A robot's forearm turns in one crossed roller bearing at the mouth of the elbow, and this collar holds the bearing's outer ring there and closes the joint. With the elbow's Ø188 front face as zero and forward positive, the cast aluminium elbow has a Ø158 bore 5 deep whose floor supports the ring (Ø150, 20 wide, from −5 to +15), twelve M8 threads on Ø172, and a Ø6 pin on the same circle midway between two of them. A seal of 130 × 150 × 10 sits from +20 to +30 on the rotating spindle, whose Ø156 flange begins at +54, and a Ø6 setting pin must reach the spindle radially at +38, opposite the first pin. Tilt reaches 2,300 N m, bearing and elbow must be coaxial within hundredths, coolant mist gets on the outside, and 150 are needed a year.

The steel outer ring should sit in steel, so that a warm elbow doesn't loosen it. I turn the collar from hollow C45 bar and grind the spigot and the bearing seat in one chucking, to the measure of their mates, with 0.004 mm a side.

The spigot is only 4.5 deep and about 4 mm thick, because it has to fit between a Ø150 ring and a Ø158 bore. A lip 5 mm thick, of Ø136 inside, bears on the ring's front face and has the seal's seat on its other side. The ring is thus clamped between lip and elbow, and the seat's depth is cut to each ring in its own elbow: from the collar's joint face to the lip it is 0.03 mm less than the ring stands out of the elbow, which is nominally 15.

The body runs on to +52, 2 mm short of the spindle's flange. That covers the seal, gives the setting pin metal for its reamed hole, and puts 52 mm of clamped steel under each M8, 6.5 diameters, so the screws keep their stretch. At 25 kN each they hold 12 × 25 × 0.086 / 2 = 12.9 kN m before the joint opens. The outside is painted.

The model, in OpenSCAD:

```openscad
// J4 collar. J4 is the axis that the forearm turns about; z runs forward along it, and the elbow's front face lies at z = 230.

$fn = 96;
TURNED_FN = 360;
eps = 0.01;

LEAD_IN = 0.6;  // chamfer of bores and spigots
CLOSE_SLIP = 0.004;  // a side, where spigot and seat are finished to each other's measure

J4_BEARING_OUTSIDE = 150;
J4_BEARING_Z = 225;
J4_BEARING_TOP = J4_BEARING_Z + 20;
J4_SEAL_OUTSIDE = 150;
J4_SEAL_Z = 250;
J4_SEAL_TOP = J4_SEAL_Z + 10;
J4_BEARING_SHOULDER = 136;

COLLAR_HEAD = 282;  // the screw heads bear here
COLLAR_JOINT = 230;
SCREW_COUNT = 12;
SCREW_START = 15;
SCREW_CIRCLE = 172;
SCREW_CLEARANCE = 9;  // M8

DOWEL_D = 6;  // it clocks the collar's zero pin hole to the elbow
DOWEL_LENGTH = 16;
DOWEL_X = 86;

COLLAR_D = 188;
COLLAR_SPIGOT = 158;
J4_ZERO_Z = 268;
ZERO_PIN_D = 6;

COLLAR_SEAT = J4_BEARING_OUTSIDE / 2 + CLOSE_SLIP;
COLLAR_PILOT = COLLAR_SPIGOT / 2 - CLOSE_SLIP;

// radius, z and, where there is one, the chamfer of that corner
COLLAR_SECTION = [  // the bearing seat is as deep as the ring asks, measured as it stands out of its own elbow, for a nip of 0.03
    [COLLAR_SEAT, J4_BEARING_Z + 0.5, LEAD_IN],
    [COLLAR_PILOT, J4_BEARING_Z + 0.5, LEAD_IN],
    [COLLAR_PILOT, COLLAR_JOINT],
    [COLLAR_D / 2, COLLAR_JOINT, 2],
    [COLLAR_D / 2, COLLAR_HEAD, 1],
    [J4_SEAL_OUTSIDE / 2 + 0.5, COLLAR_HEAD, LEAD_IN],
    [J4_SEAL_OUTSIDE / 2 + 0.5, J4_SEAL_TOP + 3],
    [J4_SEAL_OUTSIDE / 2, J4_SEAL_TOP + 1],
    [J4_SEAL_OUTSIDE / 2, J4_SEAL_Z],
    [J4_BEARING_SHOULDER / 2, J4_SEAL_Z],
    [J4_BEARING_SHOULDER / 2, J4_BEARING_TOP],
    [COLLAR_SEAT, J4_BEARING_TOP]
];

function xy(p) = [p[0], p[1]];
function toward(a, b, distance) = a + (b - a) * distance / norm(b - a);

// The corners of a section, with each third number turned into a chamfer.
function chamfered(points) = let (n = len(points)) [
    for (i = [0 : n - 1])
        let (
            corner = points[i],
            before = xy(points[(i + n - 1) % n]),
            after = xy(points[(i + 1) % n])
        )
        each len(corner) == 2
            ? [corner]
            : [toward(xy(corner), before, corner[2]), toward(xy(corner), after, corner[2])]
];

module screw_holes() {
    for (k = [0 : SCREW_COUNT - 1])
        rotate([0, 0, SCREW_START + 360 * k / SCREW_COUNT])
            translate([SCREW_CIRCLE / 2, 0, COLLAR_JOINT - eps])
                cylinder(d = SCREW_CLEARANCE, h = COLLAR_HEAD - COLLAR_JOINT + 2 * eps);
}

module dowel_hole() {
    translate([DOWEL_X, 0, COLLAR_JOINT - eps])
        cylinder(d = DOWEL_D, h = DOWEL_LENGTH / 2 + 1 + eps);
}

module zero_pin_hole() {
    translate([0, 0, J4_ZERO_Z])
        rotate([0, -90, 0])
            translate([0, 0, J4_SEAL_OUTSIDE / 2])
                cylinder(d = ZERO_PIN_D, h = (COLLAR_D - J4_SEAL_OUTSIDE) / 2 + eps);
}

module collar() {
    difference() {
        rotate_extrude($fn = TURNED_FN)
            polygon(chamfered(COLLAR_SECTION));
        screw_holes();
        dowel_hole();
        zero_pin_hole();
    }
}

collar();
```
